Two glowing eyes, 28 mm apart, each have an upper arc, a lower arc and a pupil that light separately. The LEDs sit on a flat board at the back, and this part must keep each zone's light to itself and spread it evenly on the way to a light guide in front. Seen from the front about each eye's centre, the arcs are 20 mm across and 1.9 mm wide, parted by 1.3 mm at both sides, and the pupil is 3.5 by 1.6 mm. A frosted film, 21.6 mm across and 0.25 mm thick, belongs before each eye. Two 2.2 mm screws run through the stack, midway between the eyes and 9.5 mm above and below their line. 20,000 a year, indoors.

Six zones of light have to stay apart over a short distance. Six separate tubes would do it, but one white ABS moulding makes all the chambers at once, and its walls reflect the light forward. Ordinary white ABS lets some light through at 1.2 mm, though, and an unlit pupil between lit arcs would glow faintly. So the mask is moulded in a light-blocking white ABS, rich in titanium dioxide. That grade costs more, but a year's 20,000 masks, of 2.3 cm³ each, take only about 50 kg.

Each eye is a cup 6 mm deep with a 20.4 mm mouth, just wider than the arcs. A wall across the middle parts upper from lower. It is 1.2 mm thick at the front, so it hides behind the 1.3 mm break between the arcs. A round chamber in the centre, 6.8 mm wide, encloses the pupil. Its outer wall is 9.2 mm across and stays well inside the arcs' 16.2 mm inner edge.

The walls thicken toward the board, which gives the draft for a mould without slides. A recess 0.25 mm deep takes the film flush. Webs join the two cups to the screw sleeves, so the mask is also the spacer between board and light guide.

CAD program (CadQuery, mm):

```python
"""Eye mask, of light-blocking white ABS. Three reflecting chambers behind each eye"""

import math
import cadquery as cq

RIB_DRAFT = 0.75
PLAY = 0.1
SMALL_SCREW = (2.2, 4.2, 1.83, 1.8, 4.4, 4.5)
EYE_PITCH = 28
MASK_H, MASK_D, CHAMBER_D, PUPIL_CHAMBER_D, MASK_WALL = 6, 23.6, 20.4, 6.8, 1.2
DIFFUSER_D, DIFFUSER_T = 21.6, 0.25
EYE_SCREWS = ((0, 9.5), (0, -9.5))
BOARD_HOLE = 2.4


def lean(height):
    return abs(height) * math.tan(math.radians(RIB_DRAFT))


def post(d, z0, z1, grow=1):
    """A round post, d across at z0, that widens toward z1 by its draft; grow=-1 narrows it."""
    return cq.Solid.makeCone(d / 2, d / 2 + grow * lean(z1 - z0), abs(z1 - z0), cq.Vector(0, 0, z0), cq.Vector(0, 0, z1 - z0))


def bore(d, z0, z1):
    return cq.Solid.makeCylinder(d / 2, abs(z1 - z0), cq.Vector(0, 0, min(z0, z1)))


def rib(x0, x1, y0, y1, z0, z1):
    """A block, true to size at z0, that widens toward z1 by its draft."""
    more = 2 * lean(z1 - z0)
    return (
        cq.Workplane("XY", origin=((x0 + x1) / 2, (y0 + y1) / 2, z1))
        .rect(x1 - x0 + more, y1 - y0 + more)
        .extrude(z0 - z1, taper=RIB_DRAFT)
    )


eye_places = cq.Workplane("XY").pushPoints([(way * EYE_PITCH / 2, 0) for way in (-1, 1)])
screw_places = cq.Workplane("XY").pushPoints(EYE_SCREWS)

bridge = (EYE_PITCH - CHAMBER_D) / 2
chamber = (
    cq.Workplane(obj=post(CHAMBER_D, 0, -MASK_H, -1))
    .cut(cq.Workplane(obj=post(PUPIL_CHAMBER_D + 2 * MASK_WALL, 0, -MASK_H)))
    .cut(rib(-MASK_D / 2, MASK_D / 2, -MASK_WALL / 2, MASK_WALL / 2, 0, -MASK_H))
    .union(cq.Workplane(obj=post(PUPIL_CHAMBER_D, 0, -MASK_H, -1)))
    .union(cq.Workplane(obj=bore(DIFFUSER_D + 2 * PLAY, -DIFFUSER_T, 0)))
)

mask = (
    rib(-bridge, bridge, -MASK_WALL, MASK_WALL, 0, -MASK_H)
    .union(rib(-MASK_WALL, MASK_WALL, EYE_SCREWS[1][1], EYE_SCREWS[0][1], 0, -MASK_H))
    .union(screw_places.eachpoint(post(SMALL_SCREW[4] + 0.6, 0, -MASK_H)))
    .union(eye_places.eachpoint(post(MASK_D, 0, -MASK_H)))
    .cut(eye_places.eachpoint(chamber.val()))
    .cut(screw_places.eachpoint(post(BOARD_HOLE, -MASK_H, 0)))
)

result = mask
```
